Cleaning staff reach a brush roller and a litter bin through the right side of a floor robot's skirt, several times a week and without tools. The door for that opening is wanted at 2,000 a year. With x rearward and z up from the floor, roller, bin and their knobs need x -103 to 86 free, down to the skirt's foot at z 50. The door continues the skirt's surface. The skirt in front and above is a bumper that slides 2.5 mm rearward while the door stands still; its opening has its top at z 158.5, and its front edge leans 4 degrees, from x -127 at the top to -134.6 at the foot. The fixed rear skirt begins at x 137.6 level with the opening's top and at 144.8 at the foot. Two magnetic steel brackets at x -114 and 102 have their outer faces 226 mm from the centre plane, each with a 5.5 mm hole at z 144 and flat steel round z 110. Splashes of detergent are normal.

With no tools allowed, the door hangs and clings: a tapered peg, 4.6 mm at its root and 6 mm long, enters each bracket's hole and carries the weight, and a 10 x 3 mm magnet below it pulls the door shut. A tug at the foot frees it.

The front edge is at x -123.5 near the top. That leaves 3.5 mm to the bumper, and still 1 mm when the bumper is pushed home. The edge leans 4 degrees to follow the opening's: the bumper's mould opens upward, and on that slope its steel faces close without scraping. The door's own mould opens sideways and gains nothing from the lean. Elsewhere the gap is about 1 mm.

It is moulded in ABS, 3 mm thick, and painted to match the skirt. The magnet bosses are 13 mm across and cored to 9 mm behind the magnet's 10.1 mm pocket, because a solid boss would sink the painted face. A solid post behind each peg, 6 mm across on a 3 mm wall, would sink it too. So each post and its peg are one cross of ribs, 6 mm across in the post, at most 1.8 mm thick where they meet the wall and thinning to 1.5 mm at the peg's tip. A round peg on the end of the ribs would overhang the gaps between them and lock the door in its mould.

The model, in CadQuery:

```python
"""Hatch."""

import math
import cadquery as cq

WALL = 3
SEAM = 0.5  # each cover stands back this far from a seam
SKIRT_FOOT, LEDGE_Z, SKIRT_BEVEL, LEDGE_IN, SKIRT_SEAM_X = 50, 180, 7, 40, 139
SKIRT_FOOT_PLAN = [(-270, 0), (-268, 60), (-261, 120), (-252, 172), (-243, 210), (-225, 239), (-198, 253), (-162, 254), (-100, 250), (10, 246), (140, 235), (207, 221), (254, 187), (273, 100), (277, 0)]
SKIRT_TOP_PLAN = [(-268, 0, 172), (-265, 60, 172), (-257, 120, 172), (-246, 168, 168), (-234, 204, 164), (-217, 230, 163), (-192, 242, 164), (-158, 243, 167), (-98, 239, 172), (10, 236, 172), (136, 230, 172), (204, 215, 172), (249, 183, 172), (268, 100, 172), (272, 0, 172)]
HATCH_FRONT, HATCH_TOP, HATCH_LEAN, HATCH_POSTS, HATCH_Y, HATCH_PEG_Z, HATCH_MAGNET_Z = -124, 158, 4, (-114, 102), 226, 144, 110  # on the right, for roller and bin
PEG_RIB, PEG_WALL = 1.8, 13  # thickness of the pegs' ribs at the wall, and the longer post's reach to it
SIDES = (-1, 1)
Y = cq.Vector(0, 1, 0)


def lean(height, angle):
    return height * math.tan(math.radians(angle))


def peg(start, way, d, length, taper=0):
    """A cylinder, or a cone that widens by taper degrees a side."""
    if taper:
        solid = cq.Solid.makeCone(d / 2, d / 2 + lean(length, taper), length, cq.Vector(*start), way)
    else:
        solid = cq.Solid.makeCylinder(d / 2, length, cq.Vector(*start), way)
    return cq.Workplane(obj=solid)


def along_y(corners, y0, y1):
    """A polygon drawn in (x, z), extruded from y0 to y1."""
    return cq.Workplane("XZ", origin=(0, y0, 0)).polyline(corners).close().extrude(y0 - y1)


def inset(plan, by):
    """A half plan moved inward."""
    points = [(plan[1][0], -plan[1][1]), *plan, (plan[-2][0], -plan[-2][1])]
    moved = []
    for k, p in enumerate(plan):
        before, here, after = (cq.Vector(*q[:2]) for q in points[k:k + 3])
        way = ((here - before).normalized() * (after - here).Length + (after - here).normalized() * (here - before).Length).normalized()
        moved.append((p[0] + by * way.y, p[1] - by * way.x, *p[2:]))
    return moved


def ring(points, pattern):
    """A smooth curve through the points; curves with one pattern loft point to point."""
    steps = [0.0]
    for a, b in zip(pattern, pattern[1:]):
        steps.append(steps[-1] + math.dist(a[:2], b[:2]))
    return cq.Wire.assembleEdges([
        cq.Edge.makeSpline([cq.Vector(x, side * y, z) for x, y, z in points], tangents=[Y * side, Y * -side], parameters=steps, scale=False)
        for side in SIDES
    ])


def level(plan, z):
    return [(p[0], p[1], z) for p in plan]


def ledge_edge(by, rise):
    """The outer edge of the skirt's ledge, moved inward and upward."""
    return [(x, y, z + LEDGE_Z - SKIRT_TOP_PLAN[0][2] + rise) for x, y, z in inset(SKIRT_TOP_PLAN, SKIRT_BEVEL + by)]


def skirt_body(by):
    """All that lies within the skirts, by inside their outer face."""
    shoulder = [(x, y, z - 0.4 * by) for x, y, z in inset(SKIRT_TOP_PLAN, by)]
    rings = [level(inset(SKIRT_FOOT_PLAN, by), SKIRT_FOOT - by), shoulder, ledge_edge(0.4 * by, -by), level(inset(SKIRT_TOP_PLAN, LEDGE_IN), LEDGE_Z - by)]
    return cq.Workplane(obj=cq.Solid.makeLoft([ring(r, SKIRT_FOOT_PLAN) for r in rings], True))


def front_field(gap=SEAM):
    return along_y([(-300, 40), (SKIRT_SEAM_X + 6 - gap, 40), (SKIRT_SEAM_X - 4 - gap, 190), (-300, 190)], 0, 300)


def hatch_field(by):
    """The hatch's opening in the right side of the front skirt, by inside its edge."""
    front = HATCH_FRONT + by
    corners = [(front - lean(HATCH_TOP - 30, HATCH_LEAN), 30), (170, 30), (170, HATCH_TOP - by), (front, HATCH_TOP - by)]
    return along_y(corners, HATCH_Y - 10, 300).edges("|Y").edges(">Z").edges("<X").fillet(10 - by)


def crossed_ribs(x, z):
    """Two ribs that cross at (x, z) and thin toward the peg's tip."""
    plan = [(x + s * (PEG_RIB / 2 + lean(y, 0.5)), HATCH_Y + PEG_WALL + y) for s, y in ((-1, -20), (1, -20), (1, 7), (-1, 7))]
    rib = cq.Workplane("XY", origin=(0, 0, z - 5)).polyline(plan).close().extrude(10)
    return rib, rib.rotate((x, 0, z), (x, 1, z), 90)


inner = skirt_body(WALL)
middle = skirt_body(1.5)

hatch = skirt_body(0).cut(inner).intersect(front_field()).intersect(hatch_field(SEAM))
for x in HATCH_POSTS:  # a peg carries it, and a magnet draws it to each bracket
    magnet, tip = (x, HATCH_Y, HATCH_MAGNET_Z), (x, HATCH_Y, HATCH_PEG_Z)
    hatch = hatch.union(peg(magnet, Y, 13, 25, 0.5).intersect(middle))
    for rib in crossed_ribs(x, HATCH_PEG_Z):  # post and peg are one cross: a solid post would sink the painted face
        hatch = hatch.union(peg(tip, Y, 6, 25, 0.5).intersect(middle).intersect(rib))
        hatch = hatch.union(peg(tip, Y * -1, 4.6, 6, -3).intersect(rib))
    hatch = hatch.cut(peg(magnet, Y, 10.1, 3)).cut(peg(magnet, Y, 9, 25, -0.5).intersect(inner))

result = hatch
```
